- Fixed axle that carries a track's drive sprocket, so that the motor behind it gives torque only. 100 a year.
- Datum: outer face of the 2.28 mm frame plate, on the motor's axis.
- Plate: three M3 threads on a 16.2 mm radius, 120° apart. Two motor screws stand on it at 8.5 mm radius, with heads 5.7 mm across and 1.65 mm high.
- Sprocket: runs on two 17 x 26 x 5 mm bearings, 6 mm apart, with their common middle 21.5 mm from the datum. Its body turns from 6.5 mm outward.
- A 17 x 1 mm circlip holds the bearings on.
- Through the middle turns a hexagonal coupling, 11.6 mm over its corners. A cap on the sprocket turns 32.5 mm from the datum.
- Load: 80 N radially at the bearings' middle.
- Indoors, with hair and dust.

The coupling needs a clear way through and the bearings fix the outside, so this is a tube: 13 mm bore, 16.99 mm journal. I turn it from 6061, with journal, groove and bore in one chucking so that they run true.

A 19.6 mm shoulder at 13.5 mm sets the inner bearing. The circlip groove starts at 29.7 mm, which leaves up to 0.3 mm of play, and the nose ends at 32 mm, short of the cap.

The flange is 39 mm across and 3.8 mm thick. With its button-head screws it stays 1 mm clear of the sprocket. A recess behind it, 23.5 mm across and 1.9 mm deep, clears the motor's screw heads.

The weakest place is the 1.9 mm web between recess and tube. The load puts 80 x 18.7 / (π x 9.8²) = 5 N/mm on its edge, which bends it with 5 x 1.95 x 6 / 1.9² = 16 MPa. The part is anodised black, with the journal masked to keep its fit.

The part in CadQuery (millimetres):

```python
"""Snout. A hollow axle on the frame, for the sprocket's two 6803 bearings: weight and belt pull pass the motor's shaft by."""

import cadquery as cq

GAP = 0.2  # from the outer bearing to the circlip's groove
SHEET = 2.28  # aluminium plates
SNUG_M3 = 3.1
TRACK_X = 93
FRAME_X = 69.2
FRAME_OUT = FRAME_X + SHEET
SNOUT_BEARING, SNOUT_GAP, SNOUT_FLANGE, SNOUT_SCREW_R = (17, 26, 5), 6, (39, 3.8), 16.2  # ball bearing 6803


def turned(*profile):
    """A body of revolution about z through (radius, height) points."""
    return cq.Workplane("XZ").polyline(profile).close().revolve(360, (0, 0, 0), (0, 1, 0))


SNOUT_R, SNOUT_SHOULDER = SNOUT_BEARING[0] / 2 - 0.005, TRACK_X - SNOUT_GAP / 2 - SNOUT_BEARING[2] - FRAME_OUT
CLIP_D, CLIP_T, CLIP_AT = 16.2, 1, SNOUT_SHOULDER + 2 * SNOUT_BEARING[2] + SNOUT_GAP + GAP  # circlip DIN 471, 17
SNOUT_L, SNOUT_BORE, SNOUT_RECESS = 32, 13, (23.5, 1.9)
SNOUT = ((SNOUT_R - 0.5, SNOUT_L), (SNOUT_R, SNOUT_L - 0.5), (SNOUT_R, SNOUT_SHOULDER), (9.8, SNOUT_SHOULDER), (9.8, SNOUT_FLANGE[1]),
         (SNOUT_FLANGE[0] / 2, SNOUT_FLANGE[1]), (SNOUT_FLANGE[0] / 2, 0))
SNOUT_INSIDE = ((SNOUT_RECESS[0] / 2, 0), (SNOUT_RECESS[0] / 2, SNOUT_RECESS[1]), (SNOUT_BORE / 2, SNOUT_RECESS[1]))

body = turned(*SNOUT, *SNOUT_INSIDE, (SNOUT_BORE / 2, SNOUT_L))
groove = turned((CLIP_D / 2, CLIP_AT), (SNOUT_R, CLIP_AT), (SNOUT_R, CLIP_AT + CLIP_T + 0.1), (CLIP_D / 2, CLIP_AT + CLIP_T + 0.1))
screws = cq.Workplane("XY").polarArray(SNOUT_SCREW_R, 0, 360, 3).circle(SNUG_M3 / 2).extrude(SNOUT_FLANGE[1])

result = body.cut(groove).cut(screws)
```
